Design the base under one half of a split floor grommet, 80,000 a year. Take z = 0 at the frame's underside and y = 0 at the seam; the pair's outline is 279.4 x 209.6 mm, corners 9 mm. The frame's hollow flange has its inner face at z = 2.5. Rivets of 3.2 mm pass through at (±82, −97.2), (±132.2, −7.5) and (±132.2, −62); their 7 x 0.5 mm washers sit with undersides at z = 0.2, blind ends reach z = −3.3, and setting pulls with about 1000 N. Flange pockets at the seam run from y = −2.4 to −12.6. A brush holder 225.5 mm long stands on z = 0 between y = −78 and −88.9, and may pass on a 1000 N footstep. Below are adhesive foam and 9.5 mm dissipative discs at (±128.5, −93.5), on a tile with a cutout up to 254 x 184 mm. Cables pass through the middle, and static must drain to the discs.

Adhesive foam and a static path point to a dissipative ABS, injection moulded. The plate is 3.5 mm thick, just enough to keep the rivets' blind ends above its underside.

Six 10 mm square bosses rise 2.5 mm to meet the flange, so the rivets clamp solid material. Square pockets of 7.6 mm underneath take the washers and leave 1.8 mm of ABS. The setting pull gives 1000 N / 28 mm² = 35 MPa there, below a yield of about 45.

The pair's opening is 214 x 158 mm, which leaves a ledge nearly 10 mm wide under the holder's foot and supports its ends. The lower edges are rounded 1.5 mm for the cables.

Seats 10 mm wide and 0.5 mm deep locate the dissipative discs. The seam face is set back 0.1 mm so that the frames butt first. Pockets and seats all draw along the mould's pull.

The model, in FreeCAD:

```python
"""Mounting plate."""

import math

import FreeCAD as App
import Part
from FreeCAD import Vector

LENGTH, WIDTH, CORNER = 279.4, 209.6, 9
FLANGE = 5
WALL = 2.5
BLEND = 1.3
DRAFT, RIB_DRAFT = 1.5, 0.5
GATE_X = 131
GATE_W = 8
GATE_ROOM = 0.8  # left round the stub of a gate, which stands 0.5 proud at most
PLAY, SNUG = 0.2, 0.1
GRIP = 4.8
PLATE_HOLE = 3.6
WASHER_T = 0.5
END_RIVET_X, END_RIVET_Y = 132.2, (7.5, 62)
SIDE_RIVET_X, SIDE_RIVET_Y = 82, 97.2
FLANGE_RIVETS = [Vector(s * x, -y, 0) for s in (-1, 1) for x, y in [(SIDE_RIVET_X, SIDE_RIVET_Y), *((END_RIVET_X, y) for y in END_RIVET_Y)]]
PLATE, PLATE_EDGE = 3.5, 1.5
PLATE_OPENING_L, PLATE_OPENING_W, PLATE_CORNER = 214, 158, 8  # leaves a ledge under the holder's foot and its ends
BOSS, POCKET, POCKET_CORNER = 10, 7.6, 1  # square pockets for the washers and the rivets' blind ends
STATIC_HOLE = 10
STATIC_AT = (128.5, -93.5)
STATIC_SEAT = 0.5
STATIC_PLACES = [Vector(s * STATIC_AT[0], STATIC_AT[1], -PLATE) for s in (1, -1)]


def rounded_rect(length, width, radius, z):
    x, y = length / 2 - radius, width / 2 - radius
    corners = [(x, y, 0), (-x, y, 90), (-x, -y, 180), (x, -y, 270)]
    arcs = [Part.makeCircle(radius, Vector(cx, cy, z), Vector(0, 0, 1), a, a + 90) for cx, cy, a in corners]
    edges = []
    for i, arc in enumerate(arcs):
        edges += [Part.makeLine(arcs[i - 1].Vertexes[-1].Point, arc.Vertexes[0].Point), arc]
    return Part.Wire(edges)


def drafted_block(length, width, radius, z, height, taper):
    """A rounded block from z to z + height, which narrows on the way if the taper is positive."""
    inset = abs(height) * math.tan(math.radians(taper))
    start = rounded_rect(length, width, radius, z)
    end = rounded_rect(length - 2 * inset, width - 2 * inset, radius - inset, z + height)
    return Part.makeLoft([start, end], True, True)


def seam_nicks(depth):
    """What breaks the plate's corners at the seam."""
    spread = depth * math.tan(math.radians(DRAFT)) * math.sqrt(2)  # the draft, measured at the corners
    sections = [
        Part.makePolygon([Vector(r, 0, z), Vector(0, r, z), Vector(-r, 0, z), Vector(0, -r, z), Vector(r, 0, z)])
        for r, z in [(BLEND + spread, -depth), (BLEND, 0)]
    ]
    nick = Part.makeLoft(sections, True, True)
    return [nick.translated(Vector(s * LENGTH / 2, 0, 0)) for s in (-1, 1)]


def gate_relief(height, taper):
    """A recess in the seam face of the -x end, which takes the gate's stub of the half opposite."""
    relief = drafted_block(GATE_W + 2 * GATE_ROOM, 2 * GATE_ROOM, GATE_ROOM / 2, 0, height, taper)
    return relief.translated(Vector(-GATE_X, 0, 0))


def plate_pockets():
    pocket = drafted_block(POCKET, POCKET, POCKET_CORNER, -PLATE, PLATE + FLANGE - GRIP + WASHER_T, RIB_DRAFT)
    top = max(pocket.Faces, key=lambda f: f.CenterOfMass.z)
    pocket = pocket.makeFillet(PLAY, top.Edges)
    pockets = [pocket.translated(p) for p in FLANGE_RIVETS]
    # seats of the static buttons
    seat_top = STATIC_HOLE / 2 - STATIC_SEAT * math.tan(math.radians(DRAFT))
    seats = [Part.makeCone(STATIC_HOLE / 2, seat_top, STATIC_SEAT, p) for p in STATIC_PLACES]
    return pockets + seats


opening = drafted_block(PLATE_OPENING_L, PLATE_OPENING_W, PLATE_CORNER, 0, -PLATE, -DRAFT)

# set back by the bosses' play, so that the frames butt first
half = Part.makeBox(2 * LENGTH, WIDTH, WIDTH, Vector(-LENGTH, -WIDTH - SNUG, -WIDTH / 2))
half = half.rotated(Vector(0, 0, 0), Vector(1, 0, 0), -RIB_DRAFT)

# bosses that reach up into the flange and carry the rivets' squeeze
boss = drafted_block(BOSS, BOSS, 2 * POCKET_CORNER, 0, FLANGE - WALL, DRAFT)
bosses = [boss.translated(p) for p in FLANGE_RIVETS]

rivet_holes = [Part.makeCylinder(PLATE_HOLE / 2, 2 * FLANGE, p - Vector(0, 0, FLANGE)) for p in FLANGE_RIVETS]

plate = drafted_block(LENGTH, WIDTH, CORNER, 0, -PLATE, DRAFT).cut(opening)
underside = min(plate.Faces, key=lambda f: f.CenterOfMass.z)
plate = plate.makeFillet(PLATE_EDGE, underside.Edges)
plate = plate.common(half)
plate = plate.cut(seam_nicks(PLATE))
plate = plate.cut(gate_relief(-PLATE, -DRAFT))
plate = plate.fuse(bosses)
plate = plate.cut(plate_pockets())
plate = plate.cut(rivet_holes)

result = plate
Part.show(result)
```
